The ball-shaped eye of a sewer camera is closed by this front part, which holds lens window, lights and camera module. The datum is its joint with the rear half, forward positive. The ball has a 29.5 mm radius about a point 9 mm behind, and turns in a 39 mm gap. The rear half has a 23 × 41 mm round-ended opening, an O-ring groove reaching 2.3 mm outside it, and M2 threads at (±16, ±5).

The module is 12 mm across. The LED board's front lies at 5, with M1.6 screws at (8.3, −5.5) and (−8.3, 5.5) and LEDs on two arcs of 14.25 mm radius. The windows are 2 mm thick: one 17 mm round, two 8.2 mm wide arcs of ±38°. A plate over them, with M2 screws at (±13.5, 0), starts at 11.5. The eye holds 1 bar of gas; 300 a year.

The outside must continue the ball, so that zone is turned. Both faces, the pockets and two flats 38 mm apart are then milled. It is 6061, anodised black against stray light.

The rear face stays flat all round the opening, as the O-ring seals on it. Gas at 1 bar pushes on about 1,010 mm² within the ring. That is 101 N, or 25 N for each of four M2 screws. Their heads sit in deep counterbores, 8 mm above the joint.

A 5 mm deep room takes the board, and a 12.1 mm bore holds the module on the axis. The windows lie in seats 2.2 mm deep, which is window plus glue, flush for the plate that holds them against the gas. Under the arcs the openings are 2 mm narrower, which leaves a 1 mm ledge. Between lens seat and light seats stands a 1.45 mm wall, which keeps the LEDs' glare out of the lens.

The model, in build123d:

```python
"""Pod bezel. z = 0 is the ball's centre, 9 mm behind the joint with the rear half; z runs forward."""

import math
from collections import namedtuple
from build123d import *

Z = (0, 0, 1)
NZ = (0, 0, -1)
SIDES = (1, -1)  # the two sides, along x
Bore = namedtuple("Bore", "at way d depth kind through sink", defaults=("drill", False, 0))
Turned = namedtuple("Turned", "outer inner threads", defaults=((), ()))
PITCH = {1.6: 0.35, 2: 0.4, 3: 0.5, 4: 0.7, 5: 0.8, 6: 1}
CLEAR = {1.6: 1.8, 2: 2.4, 3: 3.4, 4: 4.5, 5: 5.5, 6: 6.6}
TAP_RUN_OUT = 2
DRILL_POINT = 140
REAM_RUN_OUT, REAM_BLIND_TO = 0.6, 8  # drilled past a blind reamed hole; wider blind seats are bored
BOND = 0.2
CAMERA_D = 73
POD_R = 29.5
POD_X = 19
POD_SPLIT = 9
POD_FRONT = 22
LED_R, LED_ARC, LED_WINDOW_W, LENS_WINDOW, PANE_T = 14.25, 38, 8.5, 17, 2
FACE_PLATE_T = 1.5
FACE_SCREWS = [(s * 13.5, 0) for s in SIDES]
PANE_SEAT, POD_FACE = PANE_T + BOND, POD_FRONT - FACE_PLATE_T
POD_ROOM = (23, 41)
POD_BOARD_Z = 14
IMAGER = (12, 17)
POD_SCREWS, POD_BOARD_SCREWS = [(x, y) for x in (16, -16) for y in (5, -5)], [(8.3, -5.5), (-8.3, 5.5)]


def corners(rows):
    """Rows of a turned section as (radius, z, arc radius), with their chamfers worked in."""
    rows = [(row[0] / 2, row[1], *row[2:], 0, 0)[:4] for row in rows]
    out = []
    for k, (r, z, edge, arc) in enumerate(rows):
        for other in (rows[k - 1], rows[(k + 1) % len(rows)]) if edge else (None,):
            step = edge / math.dist((r, z), other[:2]) if edge else 0
            out.append((r + (other[0] - r) * step, z + (other[1] - z) * step, 0) if edge else (r, z, arc))
    return out


def outline(turned):
    """The closed half section: up the outside, down the bore."""
    inner = turned.inner or [(0, turned.outer[0][1]), (0, turned.outer[-1][1])]
    return corners([*turned.outer, *inner[::-1]])


def half_section(turned):
    points = outline(turned)
    with BuildSketch(Plane.XZ) as section:
        with BuildLine():
            for a, b in zip(points[-1:] + points, points):
                RadiusArc(a[:2], b[:2], -b[2]) if b[2] else Line(a[:2], b[:2])
        make_face()
    return section.sketch


def drill(bores, point=DRILL_POINT):
    """Cuts holes in the part that is being built. Threads stand at their major diameter."""
    cutters = []
    for b in bores:
        r, end = b.d / 2, b.depth
        rows = [(0, 0), (b.sink / 2, 0), (r, b.sink / 2 - r), (r, end)] if b.sink else [(0, 0), (r, 0), (r, end)]
        if b.kind == "tap" and not b.through:
            r, end = r - PITCH[b.d] / 2, end + TAP_RUN_OUT * PITCH[b.d]
            rows += [(r, b.depth), (r, end)]
        if b.kind == "ream" and not b.through and b.d <= REAM_BLIND_TO:
            r, end = r - (0.1 if b.d > 3.5 else 0.05), end + REAM_RUN_OUT
            rows += [(r, b.depth), (r, end)]
        pointed = b.kind in ("tap", "drill") and not b.through
        rows.append((0, end + pointed * r / math.tan(math.radians(point / 2))))
        section = Face(Wire.make_polygon([(u, 0, v) for u, v in rows]))
        cutters.append(Plane(b.at, z_dir=b.way).location * Solid.revolve(section, 360, Axis.Z))
    add(cutters, mode=Mode.SUBTRACT)


def slot(a, b, width, plane=Plane.XY):
    with BuildSketch(plane) as sketch:
        SlotCenterPoint(((a[0] + b[0]) / 2, (a[1] + b[1]) / 2), b, width)
    return sketch.sketch


def arc_slot(r, width, middle, half_angle, plane):
    with BuildSketch(plane) as sketch:
        with BuildLine(mode=Mode.PRIVATE):
            arc = CenterArc((0, 0), r, middle - half_angle, 2 * half_angle)
        SlotArc(arc, width)
    return sketch.sketch


def ball_zone(z0, z1):
    across = lambda z: 2 * math.sqrt(POD_R ** 2 - z ** 2)
    return Turned([(across(z0), z0), (across(z1), z1, 0, POD_R)])


def pod_room(grow, z):
    half = (POD_ROOM[1] - POD_ROOM[0]) / 2
    return slot((0, -half), (0, half), POD_ROOM[0] + 2 * grow, Plane.XY.offset(z))


def led_arc(width, half_angle, z, middle=90):
    return arc_slot(LED_R, width, middle, half_angle, Plane.XY.offset(z))


POD_BEZEL = ball_zone(POD_SPLIT, POD_FACE)
POD_SCREW_SEAT = POD_SPLIT + 8
POD_BEZEL_BORES = [Bore((0, 0, POD_FACE), NZ, IMAGER[0] + 0.1, POD_FACE - POD_BOARD_Z, through=True), Bore((0, 0, POD_FACE), NZ, LENS_WINDOW + 0.1, PANE_SEAT, "flat"),
                   *[Bore((x, y, POD_FACE), NZ, *size) for x, y in POD_SCREWS for size in ((CLEAR[2], POD_FACE - POD_SPLIT, "drill", True), (4.2, POD_FACE - POD_SCREW_SEAT, "flat"))],
                   *[Bore((x, y, POD_FACE), NZ, 2, 4.3, "tap") for x, y in FACE_SCREWS],
                   *[Bore((x, y, POD_BOARD_Z), Z, 1.6, 3.6, "tap") for x, y in POD_BOARD_SCREWS]]

with BuildPart() as bezel:
    revolve(half_section(POD_BEZEL), Axis.Z)
    Box(2 * POD_X, CAMERA_D, CAMERA_D, mode=Mode.INTERSECT)
    extrude(pod_room(0, POD_SPLIT), POD_BOARD_Z - POD_SPLIT, mode=Mode.SUBTRACT)
    for middle in (90, 270):
        extrude(led_arc(LED_WINDOW_W, LED_ARC, POD_FACE, middle), PANE_SEAT, dir=NZ, mode=Mode.SUBTRACT)
        extrude(led_arc(LED_WINDOW_W - 2, LED_ARC - 10, POD_FACE, middle), POD_FACE - POD_BOARD_Z, dir=NZ, mode=Mode.SUBTRACT)
    drill(POD_BEZEL_BORES)

result = bezel.part
```
